In a spot-welding gun, the moving electrode's holder is live and the rod that pushes it must not be. Separate them, and keep them in line. Datum: the rod's end face, on its axis.

- Rod: 105 outside, with a centring bore of 80, 7 deep. Eight M6 threads on a 92.5 circle.
- Holder: flange 108 across, with a spigot of 59.9, 7 long, facing the rod. On the flange's other side its neck is 80 across, beside the 10 mm heads of the screws.
- The screws come through the holder, each in an insulating sleeve 7.8 across that reaches 8 beyond the holder's face.
- The faces may be up to 15 apart.
- Push: 4,500 N at each weld, 6,500 at most. Screw preload is about 9 kN each.
- Warm, with metal dust and spatter.

One per gun, 300 a year.

The joint is always pressed together, so the insulator needs compressive strength and must not creep under the screws. Phenolic laminate does that and stands the warmth better than common thermoplastics. Wound tube is close to the shape, and turning it brings both centring fits in line.

It is a flange 108 mm across and 10 thick, with a 6 mm plug of 79.9 that enters the rod. Its 60 mm bore takes the holder's spigot. The plug stops short of the 7 mm recess's floor, so the faces carry the load.

The 10 mm thickness is also the distance that dust must bridge over the insulator's outside. Eight 8 mm holes take the sleeves, which end 2 mm before the rod.

The way is much shorter at the screw heads, which are joined to the rod by their threads: they stand 46.25 - 5 - 40 = 1.25 mm from the holder's live neck, and spatter can bridge that. This part can't widen the gap, so the heads and the gap beside them must be covered with insulating silicone once the screws are tight.

The rod's face presses on about 3,200 mm². Eight screws of 9 kN and the 6,500 N push give (72,000 + 6,500) / 3,200 = 25 MPa, low for this laminate.

The part in CadQuery (millimetres):

```python
"""Insulator. Its axis is z, which points from the rod to the holder; the rod's end face, the datum, lies at z = 1305."""

import cadquery as cq

EDGE = 0.5                      # chamfer of turned edges
SLIP = 0.05                     # the plug's radius is this much smaller than its seat's

HOLDER_SLEEVE_HOLE = 8
ROD_FRONT = 1305
ROD_SEAT = 80
ROD_CIRCLE = 92.5
ROD_SPIGOT = 6
ROD_PLUG = (ROD_SEAT - 2 * SLIP) / 2
HOLDER_BACK = 1315
INSULATOR_RADIUS = 54
INSULATOR_BORE = 30

flange = (
    cq.Workplane("XY", origin=(0, 0, ROD_FRONT))
    .circle(INSULATOR_RADIUS)
    .extrude(HOLDER_BACK - ROD_FRONT)
    .edges("%CIRCLE")
    .chamfer(EDGE)
)

plug = (
    cq.Workplane("XY", origin=(0, 0, ROD_FRONT - ROD_SPIGOT))
    .circle(ROD_PLUG)
    .extrude(ROD_SPIGOT)
    .faces("<Z")
    .edges()
    .chamfer(EDGE)
)

# The bore, with a chamfer at both ends
piece = (
    flange.union(plug)
    .faces(">Z")
    .workplane(origin=(0, 0, HOLDER_BACK))
    .hole(2 * INSULATOR_BORE)
    .edges(cq.selectors.RadiusNthSelector(0))
    .chamfer(EDGE)
)

# The screw circle for the holder's sleeves
result = (
    piece.faces(">Z")
    .workplane(origin=(0, 0, HOLDER_BACK))
    .polarArray(ROD_CIRCLE / 2, 180 / 8, 360, 8)
    .hole(HOLDER_SLEEVE_HOLE)
)
```
